A robot's tubular forearm has a small inspection window, through which a fitter looks at the shafts turning inside. It needs a cover.

Measured from the window's centre, x along the forearm:

- Window: 50 × 18 mm.
- Around it a flat is milled on the round tube, 88 mm long. Because the tube tapers, the flat is only 34 mm wide at its narrower end.
- Two M5 threads at x = ±34 on the centre line.
- The cover must lie wholly on the flat, with no corner that could snag the hose running along the forearm.
- It keeps out wood dust and carries no load. Weight: under 100 g.
- 400 a year.

The flat decides the shape. At 84 × 30 mm the cover stays inside it, even at the 34 mm end, and still overlaps the window by 6 mm along the sides and 17 at the ends. The ends are full half-rounds, so there is no corner for the hose to catch on.

I cut it by laser from 3 mm S235 and paint it. At about 54 g, steel is light enough here, and 3 mm stays flat between two screws that stand 68 mm apart, so the long sides keep their contact.

The two 5.5 mm holes leave 5 mm of metal to the rounded ends and 6 mm to the window. With both screws on the centre line the cover is symmetrical, and it fits either way round.

The part in FreeCAD (millimetres):

```python
"""Window cover."""

import FreeCAD as App
import Part
from FreeCAD import Vector

CLEAR = {3: 3.4, 4: 4.5, 5: 5.5, 6: 6.6, 8: 9, 10: 11, 12: 13.5, 16: 17.5, 20: 22, 24: 25}


def grid(xs, ys):
    return tuple((x, y) for x in xs for y in ys)


def both(size):
    return -size / 2, size / 2


WINDOW_COVER = (84, 30, 3)
WINDOW_SPOTS = grid(both(68), (0,))

length, width, thickness = WINDOW_COVER
r = width / 2
x0, x1 = both(length - width)

profile = Part.Wire([
    Part.LineSegment(Vector(x0, -r, 0), Vector(x1, -r, 0)).toShape(),
    Part.Arc(Vector(x1, -r, 0), Vector(x1 + r, 0, 0), Vector(x1, r, 0)).toShape(),
    Part.LineSegment(Vector(x1, r, 0), Vector(x0, r, 0)).toShape(),
    Part.Arc(Vector(x0, r, 0), Vector(x0 - r, 0, 0), Vector(x0, -r, 0)).toShape(),
])
cover = Part.Face(profile).extrude(Vector(0, 0, thickness))

for x, y in WINDOW_SPOTS:
    cover = cover.cut(Part.makeCylinder(CLEAR[5] / 2, thickness + 2, Vector(x, y, -1)))

result = cover
Part.show(result)
```
